The black wheels of our toy rover need a bright silver centre with a star. There are four per kit, 80,000 a year, fitted by us on a press, with no glue.

Datum: the wheel's outer face, on its axis. The face has five spokes 72° apart, each 3.6 mm wide and 1.3 mm thick, with open windows between them. Each spoke has a through hole of 1.52 mm, held within 0.035 mm either way, at a radius of 4.8 mm. Behind the spokes the wheel is hollow. The tread's ribs stand 1 mm above the face and end at a radius of 11.3 mm.

The part must not stand more than 2.5 mm above the face. A child's palm presses on it when the wheel is pushed on its axle. It must not come off in play, and its visible side should show no moulding marks.

Only friction can hold this part, so the pegs come first. Five pegs of 1.6 mm, also held within 0.035 mm, enter the wheel's holes. In the worst pairing the grip is 0.01 mm and in the tightest 0.15 mm, so there is always some. These are close limits for a moulding and need watching.

ABS takes paint well and is stiff enough to grip. It is injection moulded, with the gate on the tip of one peg. The pegs are 1.8 mm long and end 0.5 mm behind the spokes, so the gate mark is hidden and touches nothing. Moulded in silver, the visible side would show marks, which the brief rules out: the melt from one gate closes round five openings, so at least five weld lines form, and silver pigment shows them as dark streaks. The pegs are also as thick as the star, 1.6 mm, so shallow sinks can form above them. The part is therefore moulded in plain grey, and its front faces get a fine texture in the mould, which hides the sinks and the fine notches of the weld lines. A coat of toy-safe silver paint, about 0.02 mm thick, then gives one even colour. It is sprayed from the front while the pegs stand in the holes of a plate, so they stay bare and keep their size. Our press needs a soft pad, so that it doesn't scratch the paint.

The disc is 22.4 mm across before painting, 0.1 mm clear of the ribs; paint on its edge leaves 0.08 mm. It is 1.6 mm thick at the star and the two rings and 0.9 mm between the rings. The star's points lie over the spokes, so each peg has solid material above it and the palm's push goes straight into a spoke. Between the points the disc is open.

CAD program (build123d, mm):

```python
"""Hub cap. Two rings and a five-pointed star, open between its points; it lies on the wheel's spokes at z = 0."""

import math
from build123d import *

bore_lead = 0.3
root_fillet = 0.5
spoke_count = 5
peg_d = 1.6
peg_l = 1.8
peg_r = 4.8
cap_d = 22.4
cap_t = 0.9
cap_relief = 0.7
cap_ring_w, star_r, star_root_r = 0.8, 8, 3.4
cap_eye_d, cap_eye_w, cap_eye_depth = 4.8, 0.6, 0.5
MIN_Z = (Align.CENTER, Align.CENTER, Align.MIN)
MAX_Z = (Align.CENTER, Align.CENTER, Align.MAX)


def polar(r, angle):
    return r * math.cos(math.radians(angle)), r * math.sin(math.radians(angle))


points = [polar(star_root_r if k % 2 else star_r, k * 180 / spoke_count) for k in range(2 * spoke_count)]
ring_r = star_r + cap_ring_w / 4
# The front faces are textured in the mould and painted silver; neither is drawn
with BuildPart() as cap:
    Cylinder(cap_d / 2, cap_t + cap_relief, align=MIN_Z)
    with BuildSketch(Plane.XY.offset(cap_t)):
        Circle(cap_d / 2 - cap_ring_w)
        Circle(ring_r, mode=Mode.SUBTRACT)
    extrude(amount=cap_relief, mode=Mode.SUBTRACT)
    fillet(cap.edges().filter_by(GeomType.CIRCLE).filter_by_position(Axis.Z, cap_t - 0.01, cap_t + 0.01), root_fillet / 2)
    with BuildSketch() as openings:
        Circle(ring_r - cap_ring_w)
        Polygon(*points, align=None, mode=Mode.SUBTRACT)
        fillet(openings.vertices().filter_by(lambda v: abs(v.X + ring_r - cap_ring_w) > 0.01), root_fillet / 2)
    extrude(amount=cap_t + cap_relief, mode=Mode.SUBTRACT)
    with BuildSketch(Plane.XY.offset(cap_t + cap_relief)):
        Circle(cap_eye_d / 2)
        Circle(cap_eye_d / 2 - cap_eye_w, mode=Mode.SUBTRACT)
    extrude(amount=-cap_eye_depth, mode=Mode.SUBTRACT)
    # Pegs that are pressed into the spokes
    with PolarLocations(peg_r, spoke_count):
        Cylinder(peg_d / 2, peg_l, align=MAX_Z)
    chamfer(cap.edges().group_by(Axis.Z)[0], bore_lead)

result = cap.part
```
